- Guides one lower roller of a scissor lift along a trolley's top.
- Datum: the chassis' top face and the middle of the roller's travel. The track is welded to that face.
- Roller: bronze, 30 mm across and 9.6 mm wide, with its axis 52 mm above the datum. It moves 70 mm each way.
- It presses down with up to 0.6 kN. When the arm above stops hard it can pull up with 0.3 kN, and it must not leave the track.
- The roller's pin passes through to the scissor arm beside it.
- Mist and plant debris; no lubricant.
- 300 needed yearly.

The roller must be held from below and above, so the track is a plate with a closed slot, laser cut from 4.76 mm mild steel.

The slot is 30.7 mm high, which gives the roller 0.7 mm of play. Its end centres are 145.6 mm apart, so 3 mm stays free at each end of the travel and the slot never acts as the lift's stop.

The bar above the slot takes the upward pull. It is 13.65 mm deep over a 176 mm opening. Even taken as simply supported, 300 N × 176 / 4 on 148 mm³ gives 89 MPa.

Below the slot 36.6 mm of plate carries the load down to a straight foot 206 mm long for the weld. The upper corners are rounded to 15 mm. Tumbling breaks the edges before powder coating.

The model, in OpenSCAD:

```openscad
// Roller track, lying flat: x runs along the trolley, y is the height over the
// chassis' top face. The middle of the roller's travel lies at x = 476.2.

$fn = 96;

PLATE_T = 4.76;
PIVOT_Y = -85;
ARM_LEN = 640;
WELD_PLAY = 0.35;
RAM_AT = 220;
RAM_SHUT = 470;
RAM_STROKE = 300;
ROLLER_D = 30;
FOOT_RISE = 52;
CORNER_R = 15;
eps = 0.01;

// How far the rollers stand from the fixed pins when the actuator is that long.
function scissor_span(ram) =
    ARM_LEN * sqrt(1 - (pow(ram, 2) - pow(2 * RAM_AT, 2)) / (ARM_LEN * (ARM_LEN + 4 * RAM_AT)));

SLOT_Y = [
    PIVOT_Y + scissor_span(RAM_SHUT + RAM_STROKE) - 3,
    PIVOT_Y + scissor_span(RAM_SHUT) + 3
];

module roller_slot(height) {
    hull()
        for (x = SLOT_Y)
            translate([x, height])
                circle(d = ROLLER_D + 2 * WELD_PLAY);
}

module outline() {
    length = SLOT_Y[1] - SLOT_Y[0] + ROLLER_D + 30;
    height = FOOT_RISE + ROLLER_D / 2 + 14;

    translate([(SLOT_Y[0] + SLOT_Y[1]) / 2, 0])
        hull() {
            translate([-length / 2, 0])
                square([length, height - CORNER_R]);
            for (side = [-1, 1])
                translate([side * (length / 2 - CORNER_R), height - CORNER_R])
                    circle(r = CORNER_R);
        }
}

module track() {
    difference() {
        linear_extrude(height = PLATE_T)
            outline();
        translate([0, 0, -eps])
            linear_extrude(height = PLATE_T + 2 * eps)
                roller_slot(FOOT_RISE);
    }
}

track();
```
